Design the mount for the motor that rolls a robot's forearm. Cables come through the middle of the driven joint, so the mount surrounds them. The origin is the joint's axis, x toward the motor.

- Four posts at (±14, ±32), with M3 threads in flat tops.
- A cable tube, 17.9 across, stands on the axis and ends within the mount's depth.
- Motor of 0.65 kg, 40 square, axis at x = 31: pilot 30 diameter, two M4 screws opposite each other on a 46 circle, on a line at 45° to x.
- Belt tension: two bushes, 6.9 across, on the posts at x = -14 push the mount 1 mm either way along x, and swing up to 1 mm inward.
- Belt pull about 40 N.
- Yearly need: 300.

Motor and joint are only 31 mm apart, so the mount can't stop short of the cable tube; it has to go round it. I use one 6 mm plate of 6061, laser-cut, then bored, slotted and tapped on the mill.

The hole for tube and cables is 22 across. That leaves 2 mm round the tube, and 1 when the plate is pushed fully over. Between this hole and the motor's 30 H7 pilot bore 5 mm of plate remains, enough for a 40 N belt pull.

The plate is 76 wide where the posts stand, and tapers to 40 at the motor's far end, since nothing needs holding at those corners. Slots 7 wide at the first pair of posts run across the belt, so the bushes drive the plate along x alone. At the other pair, slots 3.4 wide give 1.5 mm of travel each way and guide it. The motor's two M4 screws thread straight into the plate, so no nuts are needed behind it.

The part in OpenSCAD (millimetres):

```openscad
// Roll motor plate.

$fn = 96;
eps = 0.01;

LEAD_IN = 0.5;
CLEARANCE = 3.4;  // M3
TUBE = 19 - 1;
MOTOR_PILOT = 30;
MOTOR_CIRCLE = 46;
MOTOR_SCREWS = 2;
MOTOR_M = 4;
CENTRES = 31;
PLATE = 6;
TENSION = 3;
ECCENTRIC = 1;
OUTLINE = [[-21, 38], [22, 38], [51, 20]];
PUSHED = [-14, 32];
SLIDING = [14, 32];
BUSH = 7;
FILLET = 4.5;
ROLL_PLATE_BORE = TUBE + TENSION + 1;


// Points of a bolt circle.
function ring_of(d, count, start = 0, centre = [0, 0]) =
    [for (k = [0 : count - 1]) let (a = start + 360 * k / count)
        centre + d / 2 * [cos(a), sin(a)]];


// The motor's pilot seat, with its lead-in.
module motor_pilot() {
    r = MOTOR_PILOT / 2;
    translate([CENTRES, 0, 0])
        rotate_extrude()
            polygon([
                [0, -1], [r, -1], [r, PLATE - LEAD_IN],
                [r + LEAD_IN, PLATE], [r + LEAD_IN, PLATE + 1], [0, PLATE + 1]
            ]);
}


// Threads are plain, at the major diameter.
module motor_screws() {
    for (p = ring_of(MOTOR_CIRCLE, MOTOR_SCREWS, 45, [CENTRES, 0]))
        translate([p.x, -p.y, -eps])
            cylinder(d = MOTOR_M, h = PLATE + 2 * eps);
}


// A slot with round ends, between two points.
module slot(ends, width) {
    hull()
        for (p = ends)
            translate(p) circle(d = width);
}


// The slots on which a plate slides to tension its belt, and the cross slots in which its bushes push it.
module plate_slots() {
    for (side = [0, 1])
        mirror([0, side]) {
            slot([SLIDING - [TENSION / 2, 0], SLIDING + [TENSION / 2, 0]], CLEARANCE);
            slot([PUSHED, PUSHED - [0, ECCENTRIC + 0.5]], BUSH);
        }
}


// A motor plate's outline.
module plate_blank() {
    difference() {
        offset(r = FILLET) offset(delta = -FILLET)
            polygon(concat(
                [for (p = OUTLINE) [p.x, -p.y]],
                [for (i = [len(OUTLINE) - 1 : -1 : 0]) OUTLINE[i]]
            ));
        circle(d = ROLL_PLATE_BORE);
    }
}


// The motor stands on its top face.
module motor_plate() {
    difference() {
        linear_extrude(PLATE)
            difference() {
                plate_blank();
                plate_slots();
            }
        motor_pilot();
        motor_screws();
    }
}


motor_plate();
```
